This is the tray under an incubator cabinet, which stands on four levelling feet. Widths are from the middle (plus is right, seen from behind), depths from the cabinet's rear face, heights from the bench.

- Load: 93 kg of cabinet, 1.5 kg of water and 28.5 kg of cultures (four shelves at 70 N), 1,210 N. On an uneven bench two feet may carry it all, 605 N each. It comes down through the cabinet's sides.
- Feet: M8 stems, bearing at height 18. Their weld nuts are 14 mm across flats with a 10.4 mm pilot.
- Cabinet sides: inner faces at ±309.
- Front frame: rear face 558.5 deep, lower edge at 22; its side flanges reach back to 530.
- Rear: M5 nuts at ±297, heights 30 and 92. The back panel starts at 102.5.
- Two door cords pass the rear at −95 and −125, height 75, in bushes for 12 mm holes. An M4 earth point sits at +150, height 75.
- Yearly need: 3,000.

The weight arrives in the cabinet's sides and leaves through the feet, so the feet belong close to the sides. They sit 293 mm from the middle, 16 mm in from the side's inner face. The floor then bends under 605 N × 16 mm = 9.7 N·m at a foot; every millimetre further in would add to that. The weld nuts still clear the folded lip.

The tray is laser cut from 1.5 mm galvanised steel and folded up on four sides. Side and front lips are 25 mm high, which gives a flat strip for spot welds to the case and for the joint with the frame. The side lips stop at 527 mm, 3 mm short of the frame's flanges.

The rear wall is taller, up to 102 mm, because it closes the plinth and carries the cord bushes, the earth nut and the M5 bolts. The foot holes are 10.5 mm, so each weld nut centres itself on its pilot.

The model, in build123d:

```python
"""Base."""

from build123d import *

T = 1
T2 = 1.5
W = 620
D = 560
BASE_Z = 18
X = W / 2
BACK_X = X - 4
SEAM_Z = 102
FRAME_Y = D - T2
LAP_Y = 527
FOOT_X, FOOT_Y, WELD_PILOT = 293, (40, 508), 10.5
BRACKET_X = 297
BASE_SCREW_Z, STACK_HOLE_Z = 92, 30
DOOR_LEAD = (-110, 75)
SIDES = (-1, 1)


def rear(x, z, y=0):
    """A place on a face that looks to the rear; its z points out of the face."""
    return Plane((x, y, z), x_dir=(1, 0, 0), z_dir=(0, -1, 0)).location


BASE_SCREWS = [rear(s * BRACKET_X, BASE_SCREW_Z) for s in SIDES]
STACK_HOLES = [rear(s * BRACKET_X, STACK_HOLE_Z) for s in SIDES]
FEET = [Pos(s * FOOT_X, y, BASE_Z) for s in SIDES for y in FOOT_Y]
BASE_LEADS = [rear(DOOR_LEAD[0] - s * 15, DOOR_LEAD[1]) for s in SIDES]
CASE_EARTH = rear(150, 75)


def strip(axis, start, end, t, *points, r=None):
    """A bent strip from start to end along an axis; points follow one face, and the metal lies to their left."""
    plane, way = {"x": (Plane.YZ, 1), "y": (Plane.XZ, -1), "z": (Plane.XY, 1)}[axis]
    near = [Vector(p) for p in points]
    left = [Vector(0, 0, 1).cross(b - a).normalized() for a, b in zip(near, near[1:])]
    mitres = [left[0], *[(a + b) / (1 + a.dot(b)) for a, b in zip(left, left[1:])], left[-1]]
    far = [p + m * t for p, m in zip(near, mitres)]
    with BuildPart() as part:
        with BuildSketch(plane.offset(way * start)) as edge:
            Polygon(*near, *far[::-1], align=None)
            for k in range(1, len(near) - 1):
                outer, inner = (near[k], far[k]) if left[k - 1].cross(left[k]).Z > 0 else (far[k], near[k])
                for corner, radius in ((outer, (r or t) + t), (inner, r or t)):
                    fillet(edge.vertices().sort_by_distance(corner)[0], radius)
        extrude(amount=end - start, dir=plane.z_dir * way)
    return part.part


def holes(places, d, depth=4):
    with Locations(*places):
        Hole(d / 2, depth)


x, lip = X - T, BASE_Z + 25
with BuildPart() as base:
    add(strip("x", -BACK_X, BACK_X, T2, (0, SEAM_Z), (0, BASE_Z), (FRAME_Y - 3, BASE_Z)))
    add(strip("x", -FOOT_X, FOOT_X, T2, (FRAME_Y - 10, BASE_Z), (FRAME_Y, BASE_Z), (FRAME_Y, lip)))
    add(strip("y", 6, LAP_Y, T2, (-x, lip), (-x, BASE_Z), (x, BASE_Z), (x, lip)))
    holes(FEET, WELD_PILOT)
    holes(BASE_SCREWS + STACK_HOLES, 5.5)
    holes(BASE_LEADS, 12)
    holes([CASE_EARTH], 5.4)

result = base.part
```
